Where a tubular handle meets the thin front of a griddle hood, a seat is needed that steadies the tube's end and hides the joint. z = 0 is the hood's front face, on the tube's axis.

- Tube: 25 mm outside, square to the face, with a 7 mm thick M6 plug flush in its end.
- An M6 x 12 screw from inside the hood passes through 2 mm of sheet, then this part, into the plug. All of the plug's thread should be used.
- The hood's face is flat for 23 mm above and below the axis.
- The hand pulls with up to 25 N on a tube that stands 85 mm out, and sideways knocks happen.
- Visible and touched; bright finish wanted. Warm, wet, greasy.
- Two per hood, 200,000 a year.

A cup-shaped seat with a visible bright finish, 200,000 times a year, suits die casting. I use aluminium A380, tumbled and polished.

The screw limits the floor: 12 mm less 2 mm of sheet less the 7 mm plug leaves 3 mm. A 2 mm floor with a 6.6 mm hole lets the screw go right through the plug.

The base is 36 mm across, so the 25 mm tube bears on the thin hood over a wider circle, and it stays within the flat area. The whole part is 6 mm high, and its rim surrounds the last 4 mm of the tube. The pocket is 25.8 mm at the floor and widens to 26.4 mm, which gives the draft for the die and room for the tube. Outside, the wall slopes in towards the tube, and its upper edges are rounded by 0.6 mm for the hand and the polishing.

The part in FreeCAD (millimetres):

```python
"""Handle bezel."""

import FreeCAD as App
import Part
from FreeCAD import Vector

M6_CLEAR = 6.6
HANDLE_D = 25
ROSE_D, ROSE_H, ROSE_FLOOR = 36, 6, 2


def turned(*profile):
    """A solid of revolution about z, from (radius, z) corners."""
    points = [Vector(r, 0, z) for r, z in profile]
    face = Part.Face(Part.makePolygon(points + points[:1]))
    return face.revolve(Vector(0, 0, 0), Vector(0, 0, 1), 360)


seat = HANDLE_D / 2 + 0.4
bezel = turned(
    (M6_CLEAR / 2, 0),
    (ROSE_D / 2, 0),
    (ROSE_D / 2 - 0.05, 2),
    (seat + 2, ROSE_H),
    (seat + 0.3, ROSE_H),
    (seat, ROSE_FLOOR),
    (M6_CLEAR / 2 + 0.1, ROSE_FLOOR),
)
rim = [e for e in bezel.Edges
       if isinstance(e.Curve, Part.Circle) and abs(e.Curve.Center.z - ROSE_H) < 0.01]
bezel = bezel.makeFillet(0.6, rim)
corner = [e for e in bezel.Edges
          if isinstance(e.Curve, Part.Circle) and abs(e.Curve.Radius - seat) < 0.01]
bezel = bezel.makeFillet(0.4, corner)

result = bezel
Part.show(result)
```
